This part leads water from an opening in the robot's bottom up to its thruster, and is also the wall between that water and the dry hull.

Take the stern plate's front face and the hull's lowest outside point as datums. The hull's bore has a radius of 87 mm about an axis 90 mm up. The thruster's inlet in the stern plate reaches 98 mm up. Two side walls of welded aluminium stand 88 mm apart. A frame on the hull's floor has its rear face 209 mm ahead of the stern plate.

On the dry side it carries a speed controller that needs cooling, 62 mm long, with four M3 x 6 screws on a 44 x 46 mm pattern through 1.5 mm ears. Between controller and stern, the motor cable passes through an M12 x 1.5 gland with a 6 mm thread. Sea water, to 2 m depth. 30 a year.

One flat plate does all three jobs: it guides the water, seals the hull and cools the controller. I laser cut it from 8 mm 5052, which welds to the walls around it and conducts the heat into the flow.

- Thickness: the M3 holes are 5.3 mm deep, which leaves 2.7 mm of metal before the water. The gland's 6 mm thread also fits within the plate.
- Slope: the plate starts 101 mm up, just above the inlet, and falls at 27°. Flatter than about 25°, its toe would run into the frame on the floor; steeper, the water would turn more sharply.
- Outline: it is 88 mm wide and 215 mm long in the middle. The toe is part of an ellipse, the curve in which a sloping plane cuts a round bore, so it lies on the hull's floor for welding.
- The gland hole lies 58 mm aft of the controller's middle, clear of its body.

CAD program (build123d, mm):

```python
"""Intake ramp, drawn flat. The origin is the middle of the wet face's upper edge, which meets the stern plate 101 mm up; X points up the slope to the stern, Z to the dry side."""

import math
from build123d import *

SIDES = (-1, 1)
HULL_R, HULL_WALL = 90, 3
HULL_Z, BORE_R = HULL_R, HULL_R - HULL_WALL
FLOOR_FIT_R = BORE_R - 0.15  # a little less than the bore, as the toe lies on its bottom only
RAMP_Z = 101
RAMP_ANGLE = 27
RAMP_W = 88
RAMP_T = 8
GLAND_AT = -92
GLAND_THREAD = 12
ESC_AT = -150
ESC_TAP = 5.3
ESC_SCREWS = [(ESC_AT + 22 * a, 23 * b) for a in SIDES for b in SIDES]

sine = math.sin(math.radians(RAMP_ANGLE))
with BuildPart() as ramp:
    with BuildSketch():
        with Locations(((HULL_Z - RAMP_Z) / sine, 0)):  # its toe lies in the hull's bore
            Ellipse(FLOOR_FIT_R / sine, FLOOR_FIT_R, rotation=180)
        Rectangle(2 * BORE_R / sine, RAMP_W, align=(Align.MAX, Align.CENTER), mode=Mode.INTERSECT)
    extrude(amount=RAMP_T)
    with Locations((GLAND_AT, 0, RAMP_T)):
        Hole(GLAND_THREAD / 2)
    with Locations(*[(x, y, RAMP_T) for x, y in ESC_SCREWS]):
        Hole(3 / 2, ESC_TAP)

result = ramp.part
```
